Design the rear cover of a robot's elbow housing. It closes the opening over a motor and 200 V leads, and people will wipe it and see it.

Heights are from the elbow's axis. The housing ends in a flat seam 48 mm behind that axis. Its outline there runs from −52.4 to 87 mm in height and is 112.8 mm wide, with corner radii of 10 mm below and 34 mm above. Four M4 threads, 9 mm deep, sit 48.5 mm either side of the middle at height −38, and 46 mm either side at height 63.

Inside, a cable bundle loops out to 23 mm behind the seam at about height 43. Outside, the elbow turns between two cheeks 116 mm apart and past a wall scooped to 103 mm radius about its axis.

It carries only its own weight and the odd knock. 400 a year.

The scooped wall decides the shape. A square-backed cover would strike it, so the section shrinks with depth: 139 mm tall at the seam and 29 mm tall at the back, 48 mm behind. Its outline stays within about 100 mm of the elbow's axis, inside the 103 mm wall, and still leaves the cable loop its room.

It is moulded in PC-ABS V0, a tough plastic with a flame rating, as it covers 200 V leads. The wall is 2.5 mm. A rounded shape with screw wells, needed 400 times a year, justifies a mould, and the tapering sides release from it.

Each M4 screw sits in a well with a 3 mm floor, so its head clamps close to the seam. The wells lie near the sloping sides, where their walls would run out to a thin edge. I open each one through the side with a drafted notch.

The gate is on the lower edge, out of sight, and is trimmed to a small flat, so nothing stands on the seat.

The model, in build123d:

```python
"""Elbow cover. Its seam lies on z = 0, 48 mm behind the elbow's axis; Y is the height from that axis, and Z points back."""

from typing import NamedTuple
from build123d import *

CLEARANCE = {2.5: 2.9, 3: 3.4, 4: 4.5, 5: 5.5, 6: 6.6, 8: 9}
HEAD = {2.5: 4.5, 3: 5.5, 4: 7, 5: 8.5, 8: 13}
DRAFT = 1.5
SHELL = 2.5  # wall of the moulded covers
GATE_W, GATE_H, GATE_STUB = 8, SHELL / 2, 0.1  # each cover's edge gate is trimmed to a flat on a side that is turned away, clear of the seat


def top(z):
    return Pos(0, 0, z)


COVER_SEAT = 3
CAP_ROWS = [
    (0, -52.4, 87, 56.4, 10, 34),
    (11, -51.5, 81, 55.5, 10, 32),
    (22, -49.5, 71, 54, 11, 29),
    (32, -47, 58, 52, 13, 25),
    (40, -40, 43, 49, 14, 20),
    (45, -28, 29, 45, 13, 15),
    (48, -14, 15, 38, 10, 10),
]
CAP_POINTS = [(-48.5, -38), (48.5, -38), (-46, 63), (46, 63)]
CAP_NOTCHES = [(22, 198), (22, 342), (11, 145), (11, 35)]  # from this depth, and this way, each well opens through the side, where its wall would run out thin


def oblong(u0, u1, half, r0, r1=None):
    """A rectangle from u0 to u1 along X, with one corner radius at each end."""
    with BuildSketch() as outline:
        with Locations(((u0 + u1) / 2, 0)):
            Rectangle(u1 - u0, 2 * half)
        fillet(outline.vertices().group_by(Axis.X)[0], r0)
        fillet(outline.vertices().group_by(Axis.X)[-1], r1 or r0)
    return outline.face()


def lofted(frame, sections):
    return Solid.make_loft([(frame * top(height) * face).outer_wire() for height, face in sections])


def row_body(frame, rows, wall=0, closed=False):
    """A smooth body through rows of rounded rectangles, or with a wall the room inside it."""
    squeeze = 1 - wall / rows[-1][0] if closed else 1
    return lofted(frame, [(h * squeeze, oblong(u0 + wall, u1 - wall, half - wall, *[r - wall for r in radii])) for h, u0, u1, half, *radii in rows])


def well_outline(point, way, radius):
    """A round well, or a scallop that runs out through the rim at the angle way."""
    with BuildSketch() as outline:
        if way is None:
            Circle(radius)
        else:
            SlotCenterPoint((5, 0), (10, 0), 2 * radius)
    return Pos(point) * Rot(0, 0, way or 0) * outline.face()


class Cover(NamedTuple):
    """A moulded cover: its outer body, the room under it, and the screws in their wells."""

    outside: Solid
    room: Solid
    points: list
    ways: list
    screw: float
    gate: Location  # at the foot of the outer wall, with X outward
    notches: tuple = ()  # open the mouths of wells through the side
    extra_play: float = 0  # in the screws' holes


def gate_at(x, y, outward):
    return Pos(x, y) * Rot(0, 0, outward)


def gate_bar(cover, start, end, height=GATE_H):
    return cover.gate * Pos(start, 0) * Box(end - start, GATE_W, height, align=(Align.MIN, Align.CENTER, Align.MIN), mode=Mode.PRIVATE)


def cover_bosses(cover):
    return [Solid.extrude_taper(top(-1) * well_outline(p, w, HEAD[cover.screw] / 2 + 2.2), (0, 0, 56), -1) for p, w in zip(cover.points, cover.ways)]


def cover_wells(cover):
    wells = [Solid.extrude_taper(top(COVER_SEAT) * well_outline(p, w, HEAD[cover.screw] / 2 + 0.6), (0, 0, 55), -1) for p, w in zip(cover.points, cover.ways)]
    return wells + list(cover.notches) + [Pos(p) * Solid.make_cylinder((CLEARANCE[cover.screw] + cover.extra_play) / 2, COVER_SEAT + 1) for p in cover.points]


def elbow_cover():
    upright = Rot(0, 0, 90)
    notches = [Solid.extrude_taper(top(z) * well_outline(p, w, HEAD[4] / 2), (0, 0, 30), -DRAFT) for p, (z, w) in zip(CAP_POINTS, CAP_NOTCHES)]
    outside, room = row_body(upright, CAP_ROWS), row_body(upright, CAP_ROWS, SHELL, closed=True)
    return Cover(outside, room, CAP_POINTS, [None] * 4, 4, gate_at(0, outside.bounding_box().min.Y, 270), notches)


cover = elbow_cover()

with BuildPart() as shell:
    add(cover.outside)
    add(gate_bar(cover, -1, GATE_STUB))
    add(cover.room.cut(*cover_bosses(cover)), mode=Mode.SUBTRACT)
    add(cover_wells(cover), mode=Mode.SUBTRACT)

result = shell.part
```
